Inside a robot's elbow, two lengths of cable harness need holding behind a motor, where the casting has ended and there is only a plastic cover. Design the piece that carries their two clamps.

Looking at the plane of the mounting bosses, y runs from the elbow's centre line toward the motor and z up. The bosses have M4 threads at y −40, z ±23, and are reached from the rear. The clamps are bought P-clips, 10 wide, each with an M4 screw, at y 22, z ±13. They go on the rear side, stand 13 high, and have 19 between the boss plane and the cover. The motor's encoder, 34 across, is centred at y 50, z 0 and ends 0.5 in front of the boss plane. Both harness lengths pass through the plane between y −20 and 14, within 35 of z 0. Stay within 48 of z 0 overall.

Allow for a 50 N pull at the clamps, square to the plane. The piece must come off for motor service. 1,500 a year.

The harness has to pass between the bosses and the clamps, so a plain bar would be in its way. I make a flat yoke: a crossbar 12 wide for the two clamps, and two legs that go round the cables and curl in to the bosses. The window between the legs is 74 high. The crossbar ends at y 28, about 5 mm short of the encoder.

It is laser cut from 4 mm S235, tapped and zinc plated, with no bends. The 50 N pull acts 62 mm from the feet on two legs 8 wide: 50 × 62 / (2 × 8 × 4² / 6) = 73 MPa, against a yield of 235. At 2 mm thick the stress would be four times as high, and past yield.

The clamp screws thread straight into the 4 mm plate, so there are no nuts to hold behind it. With the clamps on top it takes 17 of the 19 mm before the cover. Two screws release the whole piece when the motor has to come out.

The model, in build123d:

```python
"""Cable yoke. Its x and y are the brief's y and z; z = 0 is the rear face, which carries the clamps, and the face at z = 4 lies on the bosses."""

import math
from dataclasses import dataclass
from functools import cache
from build123d import *

LEAD_IN = 0.5
THREAD_PITCH = {2.5: 0.45, 3: 0.5, 4: 0.7, 5: 0.8}
CLEARANCE = {2.5: 2.9, 3: 3.4, 4: 4.5, 5: 5.5}
CLIP_REACH = 13
YOKE_T = 4
YOKE_FOOT = (-40, 23)
YOKE_CLAMP = (22, CLIP_REACH)
YOKE_HALF = [(28, 45, 10), (-31, 45, 25), (-49, 21, 5), (-38, 14, 5), (-23, 37, 8), (16, 37, 4)]


def both(points):
    """The points and their mirror images across the first axis."""
    return [(u, side * v) for u, v in points for side in (1, -1)]


def under(z, x=0, y=0):
    return Plane((x, y, z), (1, 0, 0), (0, 0, -1))


def outline(corners):
    """The face inside corners (u, v) or (u, v, radius)."""
    points, runs = [Vector(*c[:2]) for c in corners], []
    for k, (corner, p) in enumerate(zip(corners, points)):
        if len(corner) == 2:
            runs.append([p])
            continue
        a, b = (points[k - 1] - p).normalized(), (points[(k + 1) % len(points)] - p).normalized()
        half, r = math.radians(a.get_angle(b)) / 2, corner[2]
        runs.append([p + a * (r / math.tan(half)), p + (a + b).normalized() * (r / math.sin(half) - r), p + b * (r / math.tan(half))])
    edges = []
    for run, onward in zip(runs, runs[1:] + runs[:1]):
        edges += [Edge.make_three_point_arc(*run)] if len(run) > 1 else []
        edges.append(Edge.make_line(run[-1], onward[0]))
    return Face(Wire(edges))


def turned(corners, plane=Plane.XY):
    """The section (radius, height) turned about the plane's normal."""
    return plane * Solid.revolve(Plane.XZ * outline(corners), 360, Axis.Z)


@dataclass(frozen=True, eq=False)
class Holes:
    """Like holes under a plane: "drilled", "tapped", "reamed", "bored" (H7, with a lead-in) or "faced" (a flat floor)."""

    plane: Plane
    spots: list
    d: float
    depth: float
    kind: str = "drilled"
    over: float = 0.5  # how far the cut begins above the plane

    @property
    def drill(self):
        """Diameter and depth of the drilled hole."""
        if self.kind == "tapped":
            return self.d - THREAD_PITCH[self.d], self.depth + 1.6 * THREAD_PITCH[self.d]
        return (round(self.d - 0.2, 1), self.depth + 0.6) if self.kind == "reamed" else (self.d, self.depth)

    def places(self, height=0.0):
        return [self.plane.location * Pos(*spot, height) for spot in self.spots]


def bore(*groups):
    """Cuts the holes from the part that is being built."""
    for holes in groups:
        r, (d, depth) = holes.d / 2, holes.drill
        mouth = [(r + LEAD_IN, holes.over), (r + LEAD_IN, 0), (r, -LEAD_IN)] if holes.kind == "bored" else [(r, holes.over)]
        foot = [(d / 2, -holes.depth), (d / 2, -depth)] if d < holes.d else []
        cutter = turned([(0, holes.over), *mouth, (r, -holes.depth), *foot, (0, -depth)])
        add([place * cutter for place in holes.places()], mode=Mode.SUBTRACT)


def tapped_through(plane, spots, d, wall):
    return Holes(plane, spots, d, wall + 2.2 * THREAD_PITCH[d], "tapped")


def sheet(face, thickness, *holes):
    with BuildPart() as plate:
        with BuildSketch():
            add(face)
        extrude(amount=thickness, dir=(0, 0, 1))
        bore(*holes)
    return plate.part


def pierced(face, *groups):
    """The face less round holes, each group a diameter and its spots."""
    return (face - [Face(Wire.make_circle(d / 2)).moved(Pos(*spot)) for d, spots in groups for spot in spots]).face()


YOKE_THREADS = tapped_through(under(0), both([YOKE_CLAMP]), 4, YOKE_T)


def yoke_outline():
    return pierced(outline(YOKE_HALF + [(y, -z, r) for y, z, r in reversed(YOKE_HALF)]), (CLEARANCE[4], both([YOKE_FOOT])))


@cache
def make_cable_yoke():
    return sheet(yoke_outline(), YOKE_T, YOKE_THREADS)


result = make_cable_yoke()
```
